A pipette drops its used tip by driving a slide 10.5 mm down, and this part guides the slide's lug and supports the spring that brings it back. It hangs from the flat underside of a glass-filled nylon frame, in an M2 x 0.4 hole 4 mm deep whose first 0.6 mm is widened to 2.1 mm; below that face come the lug, 1.5 mm thick with a 3.04 mm hole, and then the spring, 18.5 mm long as fitted, 4.2 mm outside and 3.4 mm inside, which pushes with 1 N at rest and 4 N at the end of the travel. There is room 5.2 mm across around it, a screwdriver reaches it from below, lab air gets in, and 20,000 are fitted a year.

One shoulder screw can be guide rail, spring seat and fastener together. Cold heading suits it: at 20,000 a year the stepped shape comes from wire in a few blows with hardly any waste, and the M2 thread is rolled. Nickel plating keeps the low-carbon steel from rusting.

The shank is 20 mm long, for 1.5 mm of lug and 18.5 mm of spring. Its shoulder stops on the frame, so tightening cannot change the spring's length. At 2.8 mm across it leaves 0.12 mm all round in the lug and 0.3 mm inside the spring.

Heading leaves no undercut behind the thread. The widened mouth of the frame's hole takes the run-out, and the shoulder still seats flat.

The head, 4.6 mm across, covers the whole spring and stays 0.3 mm inside the room on every side. Its slot is 0.7 mm deep, half the head's height. The load is small: 4 N on the thread's 1.8 mm² core is 2.2 MPa.

CAD program (build123d, mm):

```python
"""Guide pin, thread up as fitted. Z = 0 is the head's face that carries the spring; the frame's underside is at Z = 20."""

from build123d import *

CUT = Mode.SUBTRACT
LOW = (Align.CENTER, Align.CENTER, Align.MIN)
LUG_T = 1.5
GUIDE_D = 2.8
GUIDE_THREAD = 2
GUIDE_GRIP = 4
SPRING_L = 18.5
GUIDE_L = SPRING_L + LUG_T
GUIDE_HEAD, GUIDE_SLOT = [(0, -1.4), (2, -1.4), (2.3, -1.1), (2.3, 0)], (0.6, 0.7)


def turned(*points):
    """A round body about Z from its outline as (radius, height)."""
    with BuildPart() as part:
        with BuildSketch(Plane.XZ):
            Polygon(*points, align=None)
        revolve(axis=Axis.Z)
    return part.part


def guide_pin_blank(end):
    """A shoulder screw whose end has the diameter given."""
    top = GUIDE_L + GUIDE_GRIP
    return [*GUIDE_HEAD, (GUIDE_D / 2, 0), (GUIDE_D / 2, GUIDE_L), (end / 2, GUIDE_L), (end / 2, top - 0.2), (end / 2 - 0.2, top), (0, top)]


with BuildPart() as part:
    add(turned(*guide_pin_blank(GUIDE_THREAD)))
    with Locations((0, 0, GUIDE_HEAD[0][1])):
        Box(6, *GUIDE_SLOT, align=LOW, mode=CUT)

result = part.part
```
